An air gripper has two pistons facing each other in one bore, each moving one jaw. All positions are x from the gripper's middle with the jaws closed, in mm; opening adds 6.35.

- Bore: 15.875, honed and hard coated. The other piston is its mirror image beyond x = 0, and opening air enters between them.
- A drive pin of 7.98 crosses the axis at x = 16. It passes fixed slots in the bore wall, from x = 11.8 to 26.55, which are open to the atmosphere.
- Air works on both ends, 6.9 bar in use and 17.2 bar at most.
- A spring of 10.6 outside diameter presses on a seat at x = 21.3, from the outer end.
- The outer end lies at x = 29.8 when closed, and stops against a cap when open.
- Magnetic switches outside the body must sense the position, whichever way up the piston is fitted.
- The cross hole must be held in line while the pin goes in.
- 1,200 pistons a year.

The open slots set the layout: one seal must stay on each side of them through the whole stroke. The O-ring grooves are at x = 3.6 and 27.8, so the inner ring stops at 9.95, short of the slot. A 1.78 mm cord in a 12.75 mm groove is squeezed by 12%, which keeps drag low.

The body is turned from 6061-T6 to 15.65 mm and hard coated. Two PTFE guide rings, 17 mm apart, carry it, so metal never touches the bore. A 10 mm nose leaves room for opening air.

The pin hole is 8.1 mm, so the piston floats on its pin and the jaw's tilt doesn't load the seals. Countersinks guide the pin in. Two small holes in the spring pocket's floor take a pegged mandrel that holds the piston in line.

A magnet slot on each side makes it fit either way up. The price of the deep spring pocket is only 0.85 mm of metal behind the outer grooves.

The part in OpenSCAD (millimetres):

```openscad
// Piston.

$fn = 96;

EPS = 0.01;
LEAD = 0.3;  // lead-in at the spring pocket's mouth, and chamfers on the outer edges
SLIDE_L = 32.5;
PIN_X = 16;
SPIGOT_L = 2.7;
SPRING_ROOM_D = 11;
PISTON_D = 15.65;  // only the guide rings touch the bore
PISTON_END = SLIDE_L - SPIGOT_L;
NOSE_D = 10;  // the nose leaves room for the opening air
NOSE_X = 0.3;
LAND_X = 1.2;
GROOVE_D = 12.75;  // a light squeeze of 12%, so that two rings drag only 14 N
GROOVE_W = 2.4;
GROOVES_X = [3.6, 27.8];
GUIDE_GROOVE_D = 12.7;
GUIDE_GROOVE_W = 2.6;
GUIDES_X = [7.2, 24.2];
PIN_HOLE_D = 8.1;  // the piston floats on its pin; countersunk on both sides
PIN_HOLE_SINK = 1.3;
PISTON_ROOM_X = 21.3;  // floor of the spring pocket
PEG_D = 2;  // two holes by which the fitting mandrel clocks the piston
PEG_Z = 3.1;
PEG_DEPTH = 0.9;
MAGNET_X = 15.3;
MAGNET_Z = 4.9;
MAGNET_SEAT_L = 9.8;
MAGNET_SEAT_W = 5.1;
MAGNET_SEAT_R = 1.1;
MAGNET_SEAT_TOP = 7;

r = PISTON_D / 2;
nose = NOSE_D / 2;

module lead_in(d, depth) {
    translate([0, 0, -depth])
        cylinder(h = depth + EPS, d1 = d, d2 = d + 2 * (depth + EPS));
}

// A hole down from the origin, with a lead-in of that depth.
module hole(d, depth, lead = 0) {
    translate([0, 0, -depth])
        cylinder(h = depth + EPS, d = d);
    if (lead > 0)
        lead_in(d, lead);
}

// A rounded pocket, up from the origin, that widens by flare on each side.
module magnet_seat(h, flare = 0) {
    hull()
        for (x = [-1, 1], y = [-1, 1])
            translate([x * (MAGNET_SEAT_L / 2 - MAGNET_SEAT_R), y * (MAGNET_SEAT_W / 2 - MAGNET_SEAT_R), 0])
                cylinder(h = h, r1 = MAGNET_SEAT_R, r2 = MAGNET_SEAT_R + flare);
}

// Half section: radius across, the piston's length upwards.
module profile() {
    difference() {
        polygon([
            [0, NOSE_X], [0, PISTON_END], [r - LEAD, PISTON_END], [r, PISTON_END - LEAD],
            [r, LAND_X + LEAD], [r - LEAD, LAND_X], [nose, LAND_X], [nose, NOSE_X]
        ]);
        for (x = GROOVES_X)
            translate([GROOVE_D / 2, x - GROOVE_W / 2])
                square([r, GROOVE_W]);
        for (x = GUIDES_X)
            translate([GUIDE_GROOVE_D / 2, x - GUIDE_GROOVE_W / 2])
                square([r, GUIDE_GROOVE_W]);
    }
}

module piston() {
    difference() {
        rotate([0, 90, 0])
            rotate_extrude()
                profile();

        // spring pocket
        translate([PISTON_END, 0, 0])
            rotate([0, 90, 0])
                hole(SPRING_ROOM_D, PISTON_END - PISTON_ROOM_X, LEAD);
        for (z = [PEG_Z, -PEG_Z])
            translate([PISTON_ROOM_X, 0, z])
                rotate([0, 90, 0])
                    hole(PEG_D, PEG_DEPTH);

        // pin hole, right through
        translate([PIN_X, r, 0])
            rotate([-90, 0, 0])
                hole(PIN_HOLE_D, PISTON_D + EPS);

        // countersinks and magnet seats on both sides
        for (turn = [0, 180])
            rotate([turn, 0, 0]) {
                translate([PIN_X, r, 0])
                    rotate([-90, 0, 0])
                        lead_in(PIN_HOLE_D, PIN_HOLE_SINK);
                translate([MAGNET_X, 0, MAGNET_Z])
                    magnet_seat(r);
                translate([MAGNET_X, 0, MAGNET_SEAT_TOP])
                    magnet_seat(r - MAGNET_SEAT_TOP + EPS, r - MAGNET_SEAT_TOP + EPS);
            }
    }
}

piston();
```
